A small gearmotor sets a mower's cutting height through a pair of spur wheels, and this is the larger one; it turns an upright screw, three turns for every four of the pinion. The steel pinion has 24 teeth of module 1, 7 mm wide, and its axis is 28.1 mm away. The screw's end is 5.96 mm across with two flats 4.6 mm apart, the torque is 0.33 N m and briefly twice that, and the pair runs at under 100 rpm inside a closed chassis, without regular greasing, in 20,000 mowers a year.

Dry running against steel at low speed suits acetal, and a moulded gear needs no cutting. The ratio asks for 32 teeth. Their pitch radii add up to 28 mm, so the 28.1 mm spacing leaves a little backlash for swelling and mould tolerance.

The face is 7 mm wide, like the pinion's. A torque of 0.33 N m at 16 mm radius puts 21 N on a tooth, which is about 8 MPa at its root, or 17 MPa at the peak.

A solid disc would sink and distort the teeth as it cooled. I hollow it from one side, which leaves a 2.5 mm web, a 2.4 mm wall round the bore and 2 mm under the tooth roots. The bore is 6.05 mm with flats 4.7 mm apart, so the gear slides on by hand and the flats carry the torque.

The model, in CadQuery:

```python
"""Gear."""

import math
import cadquery as cq

JOURNAL_D = 6
MODULE = 1
GEAR_TEETH = 32
GEAR_Z = (181.5, 188.5)


def tan(degrees):
    return math.tan(math.radians(degrees))


def polar(r, degrees):
    return r * math.cos(math.radians(degrees)), r * math.sin(math.radians(degrees))


def bore(z0, z1, d):
    return cq.Workplane("XY", origin=(0, 0, z0)).circle(d / 2).extrude(z1 - z0)


def turned(profile):
    """A profile given as radius, z, turned about z."""
    return cq.Workplane("XZ").polyline(profile).close().revolve(360, (0, 0, 0), (0, 1, 0))


SCREW_FLAT = 2.3


def spur_teeth(teeth, low, high):
    """A solid involute wheel."""
    pitch = MODULE * teeth / 2
    base, root, tip = pitch * math.cos(math.radians(20)), pitch - 1.25 * MODULE, pitch + MODULE

    def half_angle(r):
        roll = math.acos(min(base / r, 1))
        return math.degrees((math.pi / 2 - 0.08) / teeth + tan(20) - math.radians(20) - math.tan(roll) + roll)

    radii = [max(base, root + 0.2) + (tip - max(base, root + 0.2)) * k / 3 for k in range(4)]
    outline = cq.Workplane("XY", origin=(0, 0, low)).moveTo(*polar(root, -half_angle(root)))
    for turn in (360 * k / teeth for k in range(teeth)):
        rising = [polar(r, turn - half_angle(r)) for r in radii]
        falling = [polar(r, turn + half_angle(r)) for r in [*reversed(radii), root]]
        outline = (
            outline.spline(rising, includeCurrent=True)
            .lineTo(*falling[0])
            .spline(falling[1:], includeCurrent=True)
        )
        if turn < 360 * (teeth - 1.5) / teeth:
            outline = outline.lineTo(*polar(root, turn + 360 / teeth - half_angle(root)))
    return outline.close().extrude(high - low)


(low, high), hub, rim, flat = GEAR_Z, JOURNAL_D / 2 + 2.4, MODULE * (GEAR_TEETH / 2 - 1.25) - 2, SCREW_FLAT + 0.05

recess = turned([(hub, low + 2.5), (rim, low + 2.5), (rim + 0.2, high + 1), (hub - 0.2, high + 1)])
flats = cq.Workplane("XY", origin=(0, 0, low - 2)).rect(2 * flat, 12).extrude(high - low + 4)
shaft_hole = bore(low - 1, high + 1, JOURNAL_D + 0.05).intersect(flats)

result = spur_teeth(GEAR_TEETH, low, high).cut(recess).cut(shaft_hole)
```
